- Fixed base under a rotating camera head, in the rain; 100 a year.
- Datum: pan axis, z 0 on the lid below, x forward.
- Lid: four M4 screws at (±58, ±24); a 70 x 2 O-ring round the axis seals against this part's underside.
- Spindle: a 24.96 mm spigot, 6 long, under a 46 mm flange that seats at z 8; three M4 screws from below on a 37 mm circle.
- Rotating hub: 50 mm in diameter, from z 14 up. A lip seal, 72 outside and 8 high, runs on it.
- The head's underside is at z 34. A 3 mm pin hangs from it to z 29, at radius 41, at the back when the head looks forward, and must meet a fixed pin.
- Loads: 50 N sideways at z 92; 3.3 N m when the head runs into its stop.
- Water will get in under the head and must not stand on the seal.

Everything but the screws, the pin and the drain is round, so the base is turned from 6061-T6. The spigot's bore and the seal's seat come from one chucking and run true to each other.

A flange of 142 mm and 4 thick carries the lid's screws. The neck is 110 mm across and ends at z 33.2, 0.8 under the head. A 3 mm radius at its foot still clears the countersunk heads.

Inside, the seal's 72 mm seat is 8 deep, so the seal lies flush with the floor of a 92 mm well at z 28. On level ground no water stands on it. A 4.5 mm drain leaves at the back, its lowest edge 1 mm under that floor.

The fixed stop pin is pressed into the well's floor at radius 41. At the stop it takes 3.3 / 0.041 = 80 N. Two 3 mm pins at that radius cost only 8 degrees of the turn.

The part in build123d (millimetres):

```python
"""Pan base. The brief's z 0, the top of the lid, is z 762 here."""

from build123d import *

BASE_Z, BASE_D, NECK_D, NECK_TOP, NECK_BLEND = 762, 142, 110, 795.2, 3
BASE_BOLTS = [(a * 58, b * 24) for a in (1, -1) for b in (1, -1)]
PAN_PIN, PAN_PIN_R, WELL_Z, WELL_D = 3, 41, 790, 92  # two stop pins meet in a drained well under the head
DRAIN_D, DRAIN_SUNK = 4.5, 1  # the drain's bottom lies so far under the well's floor
POST_Z = (796, 802, 891, 895)
UP = (Align.CENTER, Align.CENTER, Align.MIN)
DOWN = (Align.CENTER, Align.CENTER, Align.MAX)


def at(point, axis=(0, 0, 1), across=None):
    """The place at a point whose z runs along an axis and whose x runs across."""
    return Location(Plane(point, x_dir=across, z_dir=axis))


CLEAR = {2: 2.4, 3: 3.4, 4: 4.5, 5: 5.5, 6: 6.6}
DOWEL = 0.03  # a dowel's hole is reamed so much under


def bore(places, d, depth, lead=0.0):
    """Holes that go down from their places, with a lead-in."""
    with Locations(*places):
        Cylinder(d / 2, depth, align=DOWN, mode=Mode.SUBTRACT)
        if lead:
            Cone(d / 2, d / 2 + lead, lead, align=DOWN, mode=Mode.SUBTRACT)


def pin_hole(places, d, depth):
    """Blind holes reamed for dowels, with the drill's point."""
    bore(places, d - DOWEL, depth)
    with Locations(*(place * Pos(0, 0, -depth) for place in places)):
        Cone(0, (d - DOWEL) / 2, 0.3 * d, align=DOWN, mode=Mode.SUBTRACT)


def sunk(places, d, depth):
    """Clearance holes, countersunk for ISO 10642 heads."""
    bore(places, CLEAR[d], depth, 1.12 * d - CLEAR[d] / 2)


def turned(outside, inside=(), lead=0.5, z=0.0):
    """A round body from (diameter, length) steps up the z axis; standing edges get the lead-in chamfer."""
    def run(steps):
        points, level = [], z
        for d, length in steps:
            points += [(d / 2, level), (d / 2, level + length)]
            level += length
        return points

    total = sum(length for _, length in outside)
    ring = run(outside) + run(inside or [(0, total)])[::-1]
    profile = []
    for a, b, c in zip(ring[-1:] + ring, ring, ring[1:] + ring[:1]):
        before, after = Vector(b) - Vector(a), Vector(c) - Vector(b)
        size = lead if min(before.length, after.length) >= 2 * lead + 0.2 else 0
        if size and b[0] > 0 and before.cross(after).Z > 0:
            profile += [Vector(b) - before.normalized() * size, Vector(b) + after.normalized() * size]
        else:
            profile.append(Vector(b))
    with BuildPart() as body:
        with BuildSketch(Plane.XZ):
            Polygon(*((p.X, p.Y) for p in profile), align=None)
        revolve(axis=Axis.Z)
    return body.part


BASE_FLOOR = 770
PAN_SEAL_Z = WELL_Z - 8
SPINDLE_BOLTS = list(PolarLocations(18.5, 3))
PAN_PINS = [Pos(PAN_PIN_R, 0, WELL_Z), Pos(-PAN_PIN_R, 0, POST_Z[0])]  # in the base, in the head's underside

with BuildPart() as base:
    add(turned([(BASE_D, 4), (NECK_D, NECK_TOP - BASE_Z - 4)], [(25, BASE_FLOOR - BASE_Z), (66, PAN_SEAL_Z - BASE_FLOOR), (72, WELL_Z - PAN_SEAL_Z), (WELL_D, NECK_TOP - WELL_Z)], 0.8, BASE_Z))
    fillet([e for e in edges().filter_by(GeomType.CIRCLE) if abs(e.radius - NECK_D / 2) < 0.01 and e.arc_center.Z < BASE_FLOOR], NECK_BLEND)
    pin_hole(PAN_PINS[:1], PAN_PIN, 6)
    with Locations(at((1 - WELL_D / 2, 0, WELL_Z - DRAIN_SUNK + DRAIN_D / 2), (-1, 0, 0))):  # drain, with the drill's point
        Cylinder(DRAIN_D / 2, NECK_D - WELL_D, align=UP, mode=Mode.SUBTRACT)
        Cone(0, DRAIN_D / 2, 0.3 * DRAIN_D, align=DOWN, mode=Mode.SUBTRACT)
    sunk([Pos(x, y, BASE_Z + 4) for x, y in BASE_BOLTS], 4, 4)
    sunk([Pos(0, 0, BASE_Z) * p * Rot(180, 0, 0) for p in SPINDLE_BOLTS], 4, BASE_FLOOR - BASE_Z)

result = base.part
```
